A lathe's guide bushing turns at up to 8,000 rpm in two angular contact bearings, and this ring closes the rear of their housing and clamps their outer rings, which are 95 in diameter and may be pressed only outside a diameter of 86. Measured from the housing's rear face, the last outer ring lies 2 mm inside the 95 bore, a turning lock nut of 76 reaches from there to 14 mm outside, where a belt pulley begins, and an air fitting with a hexagon of 9 across flats stands on the face itself, 53.5 mm from the axis. The housing is 119.96 in diameter and goes through a bore of 120 with the ring already on it; belt dust is about, and 300 rings are needed a year.

Clamping comes first. The spigot is 2.02 long and the outer ring lies 2 deep, so the flange stands 0.02 off the housing until the screws pull it down, and that nips the rings. The spigot is ground to this at assembly. It is 94.9 in diameter and bored 86, so it presses on the outer ring alone.

The flange is 119 across, because it has to follow the housing through the 120 bore. It is 6 thick, which leaves 8 mm to the pulley for the screw heads. Three M5 screws sit on a circle of 107, near the middle of the housing's wall.

Round the lock nut the bore narrows to 77. The gap of 0.5 mm keeps most of the belt dust out without touching.

The ring is turned from C45, and blackened at the end. One notch is milled, 11 wide and down to 48 from the axis. It passes the air fitting's hexagon, 10.4 over its corners, with 0.3 to spare.

The model, in FreeCAD:

```python
"""Bushing cover. x runs rearward along the axis, and the housing's rear face lies at x = 115."""

import math
import FreeCAD as App
import Part
from FreeCAD import Vector

CHAMFER = 0.5
NIP = 0.02
CLEARANCE = 5.5


def circle_of(d, count):
    turns = [math.radians(360 * k / count) for k in range(count)]
    return [(d / 2 * math.cos(a), d / 2 * math.sin(a)) for a in turns]


def revolved(outside, inside):
    """A turned piece: corners (w, diameter) of its outside and its bore, with w rising."""
    points = [Vector(w, d / 2, 0) for w, d in outside + inside[::-1]]
    section = Part.Face(Part.makePolygon(points + points[:1]))
    return section.revolve(Vector(0, 0, 0), Vector(1, 0, 0), 360)


BUSHING_COVER_SCREWS = circle_of(107, 3)
BUSHING_AIR_R = 53.5
BUSHING_COVER_OUTSIDE = [
    (113, 94.9 - 2 * CHAMFER),
    (113 + CHAMFER, 94.9),
    (115 + NIP, 94.9),
    (115 + NIP, 119 - 2 * CHAMFER),
    (115 + NIP + CHAMFER, 119),
    (121 - CHAMFER, 119),
    (121, 119 - 2 * CHAMFER),
]
BUSHING_COVER_INSIDE = [
    (113, 86 + 2 * CHAMFER),
    (113 + CHAMFER, 86),
    (116, 86),
    (116, 77 + 2 * CHAMFER),
    (116 + CHAMFER, 77),
    (121 - CHAMFER, 77),
    (121, 77 + 2 * CHAMFER),
]

# Its spigot clamps the outer rings; the notch passes the purge fitting
piece = revolved(BUSHING_COVER_OUTSIDE, BUSHING_COVER_INSIDE)
notch = Part.makeBox(35, 20, 11, Vector(100, 5.5 - BUSHING_AIR_R - 20, -5.5))
holes = [
    Part.makeCylinder(CLEARANCE / 2, 6, Vector(121 - 6, y, z), Vector(1, 0, 0))
    for y, z in BUSHING_COVER_SCREWS
]
piece = piece.cut([notch] + holes).removeSplitter()

result = piece
Part.show(result)
```
